- The front body of a stage spotlight. It carries the optics, the gel frame's holders and the tilt pivots.
- Datum: the tilt axis, z forward; angles run anticlockwise from the top, seen from the front.
- Pivot mounts, 30 mm long in z, fit an outside radius of 97.5 mm. 4 mm rivets sit at z 0, 13 degrees either side of 90 and 270. An M8 bolt tip reaches in to radius 94.6 mm at 90.
- Four holder tails fit a bore of radius 94.8 mm, with 4 mm rivets at z 55 and 95, every 90 degrees. The mouth is at z 105.
- From behind enter a 180 mm heat sink and, to z -39, a 201 mm plate, notched to pass the bushes in the skirt.
- A rear cover of 103.6 mm inside radius slides on to z -46. Flush bushes: M4 (6.7 mm hole) at z -55, angles 0, 90, 120, 240; M6 (8.7 mm) at z -58, angle 225, for the eye of the safety wire, which catches the spotlight if it falls.
- Load: 220 N through the pivots.
- Polished look; 4,000 a year.

The neighbours ask for three diameters on one axis, which suits spinning. The barrel is spun as a cup from soft 1.2 mm 3003-O, which spinning hardens to about H14. Its base is cut out, the holes are drilled in a jig and it is polished.

The nose is 192 mm across outside, so its bore fits the holder tails. The waist is 195 mm, for the mounts. The skirt is 206 mm: it passes the 201 mm plate with 1.3 mm all round and leaves 0.6 mm inside the rear cover. It ends at z -68.5, for a 22.5 mm overlap.

The steps lie just beyond the mounts and stiffen the wall there. How the thin wall takes 110 N at each pivot still has to be tested, and so does the skirt's hold on the safety wire's eye in a fall.

The mouth ends in a 4.8 mm bead, rolled outwards so that the bore stays clear. The price is a split mandrel. A 10 mm hole clears the bolt's tip. The bush holes are countersunk so that the flares lie flush and the cover slides over them.

The model, in OpenSCAD:

```openscad
// Barrel.

$fn = 96;
WALL_FN = 240;  // facets round the wall
ARC_STEP = 7.5;  // degrees between the points of an arc in the profile

WALL = 1.2;
CORNER = 3;
NOSE_R = 96;
WAIST_R = 97.5;
SKIRT_R = 103;
MOUTH_Z = 105;
NOSE_Z = 17;
WAIST_Z = -22;
SKIRT_Z = -68.5;  // the skirt runs on inside the rear cover, with 0.6 of play all round
RIM_D = 4.8;
DOME_SCREW_Z = -55;
DOME_SCREW_ANGLES = [0, 120, 240];
BUSH_HOLE = [[4, 6.7], [6, 8.7]];
COUNTERSINK = [[4, 7.9], [6, 9.9]];  // the bushes' flares lie flush in the skirt
BOND_ANGLE = 225;
BOND_Z = -58;
SKIRT_EARTH_ANGLE = 90;
MOUNT_T = 2;
MOUNT_ANGLE = 13;
TIP_HOLE = 10;
RIVET_Z = [55, 95];
RIVET_HOLE = 4.2;
HOLDER_ANGLES = [90, 180, 270];

// A place on a round wall, turned by angle from the top, with z pointing out.
module on_wall(angle, radius, z) {
    rotate([0, 0, angle])
        translate([0, radius, z])
            rotate([-90, 0, 0])
                children();
}

function arc(centre, r, from, to) =
    let (steps = ceil(abs(to - from) / ARC_STEP))
    [for (i = [0:steps])
        let (a = from + (to - from) * i / steps)
        centre + r * [cos(a), sin(a)]];

function reversed(points) = [for (i = [len(points) - 1:-1:0]) points[i]];

// The rounded corners, from the skirt up, at an offset from the wall's middle line.
function bends(offset) =
    let (
        nose = NOSE_R - WALL / 2,
        waist = WAIST_R - WALL / 2,
        skirt = SKIRT_R - WALL / 2
    )
    [for (step = [[skirt, waist, WAIST_Z, 2], [waist, nose, NOSE_Z, 1]])
        let (
            low_r = step[0],
            high_r = step[1],
            z = step[2],
            half = step[3],
            angle = atan2(low_r - high_r, 2 * half),
            reach = CORNER * tan(angle / 2)
        )
        each concat(
            arc([low_r - CORNER, z - half - reach], CORNER + offset, 0, angle),
            arc([high_r + CORNER, z + half + reach], CORNER - offset, 180 + angle, 180)
        )];

// A shell of one wall about its middle line.
module barrel_wall() {
    rim = (RIM_D - WALL) / 2;
    inner = rim - WALL / 2;
    outer = rim + WALL / 2;
    rim_r = NOSE_R - WALL / 2 + rim;
    neck_z = MOUTH_Z - RIM_D - rim + WALL / 2;
    bead_z = MOUTH_Z - RIM_D / 2;

    rotate_extrude($fn = WALL_FN)
        polygon(concat(
            [[SKIRT_R - WALL, SKIRT_Z]],
            bends(-WALL / 2),
            // a rolled bead, open to the inside, for the curled rim
            arc([rim_r, neck_z], outer, 180, 90),
            arc([rim_r, bead_z], inner, -90, 90),
            [[NOSE_R - WALL, MOUTH_Z - WALL], [NOSE_R - WALL, MOUTH_Z]],
            arc([rim_r, bead_z], outer, 90, -90),
            arc([rim_r, neck_z], inner, 90, 180),
            reversed(bends(WALL / 2)),
            [[SKIRT_R, SKIRT_Z]]
        ));
}

// A countersunk hole for a bush, with the wall's outside at z = 0.
module bush_cutter(size) {
    hole = lookup(size, BUSH_HOLE) / 2;
    sink = lookup(size, COUNTERSINK) / 2;
    rotate_extrude()
        polygon([
            [0, -2 * WALL], [hole, -2 * WALL], [hole, hole - sink],
            [sink, 0], [sink, 2 * WALL], [0, 2 * WALL]
        ]);
}

module barrel() {
    difference() {
        barrel_wall();

        // holder rivets
        for (angle = concat([0], HOLDER_ANGLES), z = RIVET_Z)
            on_wall(angle, NOSE_R, z)
                cylinder(h = 10, d = RIVET_HOLE, center = true);

        // mount rivets
        for (side = [-90, 90], turn = [-MOUNT_ANGLE, MOUNT_ANGLE])
            on_wall(side + turn, WAIST_R + MOUNT_T, 0)
                cylinder(h = 10, d = RIVET_HOLE, center = true);

        // bolt tip
        on_wall(90, WAIST_R, 0)
            cylinder(h = 10, d = TIP_HOLE, center = true);

        // skirt nuts
        for (angle = concat(DOME_SCREW_ANGLES, [SKIRT_EARTH_ANGLE]))
            on_wall(angle, SKIRT_R, DOME_SCREW_Z)
                bush_cutter(4);

        // bond nut
        on_wall(BOND_ANGLE, SKIRT_R, BOND_Z)
            bush_cutter(6);
    }
}

barrel();
```
